Two of these close the battery bay of our sprayer from below, one from each side; that makes 60 a year. The datum is the underside of the steel battery tray, at its centre.

Tray, batteries and clamps reach 166 mm out to the side and 128 mm to front and rear. Frame rails run 161 mm above the datum. A gear case stands 164 mm behind the centre and a bracket 171 mm ahead. On the right, the lever of the bumper's limit switch can swing back to 149 mm ahead of the centre, 7 mm above the datum. A bumper rod slides past 9 mm below. M6 screws come from below at 146 mm out, 116 mm to front and rear. The same screws hold the battery clamps. A soft plug snaps into a 10 mm hole in one end wall, 107 mm out and 24 mm above the datum.

The halves must come off sideways, between the wheels, without taking anything else apart. They keep out spray and splashes and carry no load.

Sixty light shells a year suit vacuum forming. Both halves are formed as one tub over a single plug and then parted, so one simple tool makes the pair. HDPE stands spray liquid. The tub has about 2.5 times the area of its mouth, so a 3 mm wall takes 7.5 mm of sheet, in practice 8 mm, blown into a bubble before the plug goes in so that floor and sides thin alike. Where the floor stays thicker than 3 mm, it is faced down to that round the screw holes, 20 mm wide.

The tub is 360 x 290 mm at the bottom, with a 3 mm wall and 5° of draft for release, and about 393 x 323 mm at the rim. That stays clear of gear case and bracket, and the front wall clears the switch's lever by 3 mm. It is 163 mm high, so its floor lies against the tray and the rim ends 1 mm under the rails. Corners have 35 mm and the bottom edge 14 mm radius. A small step runs round below the top 40 mm.

The cut leaves a 1 mm seam, and each half draws straight out. The two screw holes are 10 mm wide, so that steel spacers in them, 3 mm long, take the M6 screws' force instead of the plastic. As these screws also hold the battery clamp, a half can't come off without freeing its battery. That misses the need to take nothing else apart. The clamp must get its own fastening: M5 studs pressed flush into the tray, 12 mm further in than these screws, with nuts on top of the clamp's feet, which grow 6 mm inward for them. The M6 nuts then move from the clamp into the tray, the feet get 12 mm holes round them, and the tub stays as it is. Until then, screws and washers must go back in before the sprayer is moved without its tub.

The part in build123d (millimetres):

```python
"""Tub half. Here z = 0 is the underside of its floor, 3 mm below the underside of the battery tray."""

from functools import cache
from math import radians, tan
from build123d import *

X, Y, Z = Vector(1, 0, 0), Vector(0, 1, 0), Vector(0, 0, 1)
SIDES = (-1, 1)
CUT = Mode.SUBTRACT
BUSH_D = 10  # steel spacers round the bolts that pass through plastic
TUB_W = 360
TUB_L = 290
TUB_H = 163
TUB_DRAFT = 5
TUB_WALL = 3
TUB_CORNER, TUB_FILLET, TUB_BAND, TUB_STEP, TUB_STEP_ANGLE, TUB_PLUG_AT = 35, 14, 40, 10, 16, (107, 27)
TUB_SEAM = 1  # its halves draw off sideways between the wheels
TUB_SCREWS = [(s * 146, t * 116) for s in SIDES for t in SIDES]


def on(point, way=Z, across=None):
    """A place whose z axis points that way."""
    return Location(Plane(origin=point, z_dir=way, x_dir=across))


def rounds(plane, d, centres, start, end, mode=Mode.ADD):
    with Locations(*[plane.location * Pos(u, v, (start + end) / 2) for u, v in centres]):
        Cylinder(d / 2, abs(end - start), mode=mode)


def holes(plane, d, centres, start=-1500, end=1500):
    rounds(plane, d, centres, start, end, CUT)


TUB_PLUG = on((TUB_PLUG_AT[0], TUB_L / 2 + TUB_PLUG_AT[1] * tan(radians(TUB_DRAFT)), TUB_PLUG_AT[1]), Y.rotate(Axis.X, -TUB_DRAFT), X)


@cache
def tub_body(wall=0, extra=0):
    """The tub's outside, or the room inside its wall."""
    with BuildPart() as p:
        with BuildSketch(Plane.XY.offset(wall)):
            RectangleRounded(TUB_W - 2 * wall, TUB_L - 2 * wall, TUB_CORNER - wall)
        extrude(amount=TUB_H - TUB_BAND - TUB_STEP - wall, taper=-TUB_DRAFT)
        for rise, angle in ((TUB_STEP, TUB_STEP_ANGLE), (TUB_BAND + extra, TUB_DRAFT)):
            extrude(p.faces().sort_by(Axis.Z)[-1], amount=rise, taper=-angle)
        fillet(p.faces().sort_by(Axis.Z)[0].edges(), TUB_FILLET - wall)
    return p.part


with BuildPart() as p:
    add(tub_body())
    add(tub_body(TUB_WALL, 1), mode=CUT)
    split(bisect_by=Plane.YZ.offset(TUB_SEAM / 2))
    holes(Plane.XY, BUSH_D, TUB_SCREWS[2:])
    holes(Plane(TUB_PLUG), BUSH_D, [(0, 0)], -2 * TUB_WALL, 1)

result = p.part
```
